A bolted clamp joins a toy scooter's handlebar stem to its steering tube, and this cover hides it from a child's hands while an adult can still slide it up to reach the nut. The coated stem is 22.3 mm across and leaves the 25.4 mm steering tube at its top end; measured down from there, the clamp lies from 1 to 21 mm, with lugs reaching 26.5 mm forward of the axis and a cross bolt 18.5 mm forward, 11 mm down and up to 23.5 mm to one side. A fixed 47 mm collar begins 23 mm down, and the cover turns above it with the bar; a 3.6 mm cord passes 18 mm right of the axis. We build 60,000 a year.

The clamp sticks out forward only, so the cover is a round cone set 7 mm forward of the stem. A concentric one would have to be larger all round to clear the bolt.

It is a polypropylene moulding with 2 mm walls, 67 mm across at the rim and 37 mm high. Its 11 degree sides draw easily from the mould. A sleeve inside stands on the steering tube's end and sets the height, with the rim 24 mm down, just past the collar's top.

The sleeve's bore is loose, at 22.6 mm. Six small ribs inside it are 0.2 mm tight on the coated stem, so the cover stays put but slides under a hand's push. A 5 mm hole passes the cord.

The offset has a price: by itself, the cover would leave a gap round the collar that runs from 1 mm behind to 15 mm in front, so part of it could catch a finger. At the side it would close from 7 mm to under 3 mm as the bar turns 45 degrees, where a child's finger calls for less than 5 mm throughout. So we ask the designer of the 44 mm washer between clamp and collar to make it a steel disc 60 mm across and still 2 mm thick, with its 25.7 mm hole 7 mm behind the centre and a smooth notch in its right edge, 5 mm wide and 5 mm deep, for the cord. The disc fills the cover's 63 mm mouth to about 1 mm, just above the rim, and turns with it. The cover must not be fitted without this disc. The model below shows only the cover.

CAD program (FreeCAD, mm):

```python
"""Clamp cover. The origin is on the stem's axis at the rim, 24 mm below the steering tube's end; z points up, -x forward and +y right."""

import math

import FreeCAD as App
import Part
from FreeCAD import Vector

STEER_ENDS = (104, 259)
BAR_D = 22.2
HEAD_ENDS = (142.5, 228.5)
FLANGE = 7.5
COVER_R, COVER_H, COVER_X, COVER_LEAN, COVER_HOLE = 33.5, 37, -7, 11, (0, 18)
COVER_RIBS, COVER_RIB_R, TIGHT = 6, 1, 0.06  # ribs that grip the stem, 0.2 tight over its coat
WASHER_AT = HEAD_ENDS[1] + FLANGE + 0.2
COVER_AT = WASHER_AT - 1.2


def lean(height, draft):
    return abs(height) * math.tan(math.radians(draft))


def bearing(d, z0, waist, z1):
    """A cored bore whose two pins meet at its waist, d across."""
    lower = Part.makeCone(d / 2 + lean(waist - z0, 0.6), d / 2, waist - z0, Vector(0, 0, z0))
    upper = Part.makeCone(d / 2, d / 2 + lean(z1 - waist, 0.6), z1 - waist, Vector(0, 0, waist))
    return lower.fuse(upper)


def dome(r0, r1, height, fillet):
    """A cone on z = 0 with its top edge rounded."""
    cone = Part.makeCone(r0, r1, height)
    rim = [e for e in cone.Edges if e.BoundBox.ZMin > height - 0.01]
    return cone.makeFillet(fillet, rim)


top = COVER_R - lean(COVER_H, COVER_LEAN)
foot = STEER_ENDS[1] - COVER_AT
post_r = BAR_D / 2 + 2.1

outside = dome(COVER_R, top, COVER_H, 4)
# its mouth clears the washer below the clamp, a disc 60 across, by 0.9
inside = dome(COVER_R - 2, top - 1.65, COVER_H - 2, 2)
# slides on the stem and stands on the steering tube
post_h = COVER_H - 1 - foot
post = Part.makeCone(post_r - lean(post_h, 0.7), post_r, post_h, Vector(0, 0, foot))
rib = Part.makeCylinder(
    COVER_RIB_R, post_h - 2, Vector((BAR_D - TIGHT) / 2 + COVER_RIB_R, 0, foot + 2)
)
ribs = [
    rib.rotated(Vector(0, 0, 0), Vector(0, 0, 1), i * 360 / COVER_RIBS)
    for i in range(COVER_RIBS)
]
hole = Part.makeCylinder(2.5, COVER_H + 1, Vector(*COVER_HOLE, 0))

cover = (
    outside.cut(inside)
    .translated(Vector(COVER_X, 0, 0))
    .fuse(post)
    .cut(bearing(BAR_D + 0.4, foot, COVER_H - 1, COVER_H))
    .multiFuse(ribs)
    .cut(hole)
    .removeSplitter()
)

result = cover
Part.show(result)
```
